We need the shaft that carries a drive along a robot wrist's tilt axis, from a belt pulley outside to a bevel gear inside.

Distances run outward from the point where the wrist's two axes cross:
- Bevel gear: 10 mm bore, its back at 30 mm, M4 set screw at 23 mm. Nothing may stand further in than 11 mm.
- Two ball bearings, 10 x 22 x 6 mm, at 30 to 36 mm and 53 to 59 mm. Their inner rings are pressed on from the gear's end.
- Pulley: 8 mm bore, from 73.5 to 95.5 mm, M4 set screw at 91 mm. The belt runs at 80 mm.

It turns at up to 3000 rpm and carries up to 1 N m. The belt pulls with 200 N. Gear and pulley must come off again for service. 300 a year.

Between the bearings and the pulley stands a 13 mm collar, from 59 to 73.5 mm. It stops the outer bearing on one side and the pulley on the other, and the gear's back holds the inner bearing. Nothing needs a clip.

The worst section is in the middle of the outer bearing. The belt acts 24 mm away: 200 N x 24 mm / 98 mm³ = 49 MPa, which C45 carries easily.

From the gear's end the shaft measures 9.97 mm, so gear and bearings slide on freely. From 30.5 to 59 mm it is ground to 10.005 mm, a light press for both rings. The pulley's end is 7.97 mm. Flats 0.5 mm deep lie under both set screws, so that their marks do not jam the bores when the parts come off.

The shaft runs from 12 to 95.5 mm. It is turned in two chuckings, milled for the flats, ground on the seat and blackened.

The model, in CadQuery:

```python
"""Spindle. Takes the turn drive along the flip axis, from pulley to mitre gear"""

import cadquery as cq


def both(half, middle=0):
    return [middle - half, middle + half]


FIT, LEAD, TIGHT = 0.03, 0.5, 0.01  # off a spigot that locates, its lead-in, and the grip of a bearing's seat
PULLEYS = {"Flip": (24, 14), "Turn": (16, 8)}  # teeth and bore
PULLEY_HUB = 9
PULLEY_FACE = 11
WRIST_BELT_Y = 80
SPINDLE, SPINDLE_BEARING_Y = (10, 22, 6), (30, 53)  # bearings 6900
MITRE_BACK = 30
MITRE_SCREW = 23
PULLEY_SCREW_Z = PULLEY_FACE / 2 + 1 + PULLEY_HUB / 2
FLAT = 0.5  # depth of the flat under a set screw


def block(x, y, z):
    """A box between pairs of limits."""
    return (
        cq.Workplane("XY")
        .box(x[1] - x[0], y[1] - y[0], z[1] - z[0], centered=False)
        .translate((x[0], y[0], z[0]))
    )


def turned(profile):
    """A profile of (diameter, z), revolved about z."""
    return (
        cq.Workplane("XZ")
        .polyline([(d / 2, z) for d, z in profile])
        .close()
        .revolve(360, (0, 0, 0), (0, 1, 0))
    )


SPINDLE_ENDS = (12, WRIST_BELT_Y + PULLEY_SCREW_Z + 4.5)
SPINDLE_FLATS = [(SPINDLE[0] / 2 - FLAT, both(4, MITRE_SCREW)), (PULLEYS["Turn"][1] / 2 - FLAT, (SPINDLE_ENDS[1] - 9, SPINDLE_ENDS[1]))]  # x, z


def spindle_profile(stock=0):
    """stock is left on the diameter of the bearings' seat, for grinding."""
    d, seat, nose, (start, end) = SPINDLE[0] - FIT, SPINDLE[0] + TIGHT / 2 + stock, PULLEYS["Turn"][1] - FIT, SPINDLE_ENDS
    collar, shoulder = SPINDLE_BEARING_Y[1] + SPINDLE[2], WRIST_BELT_Y - PULLEY_FACE / 2 - 1
    return [(0, start), (d - 2 * LEAD, start), (d, start + LEAD), (d, MITRE_BACK), (seat, MITRE_BACK + LEAD), (seat, collar), (13, collar), (13, shoulder),
            (nose, shoulder), (nose, end - LEAD), (nose - 2 * LEAD, end), (0, end)]


piece = turned(spindle_profile())
for x, z in SPINDLE_FLATS:
    piece = piece.cut(block((x, SPINDLE[0]), both(SPINDLE[0]), z))

result = piece
```
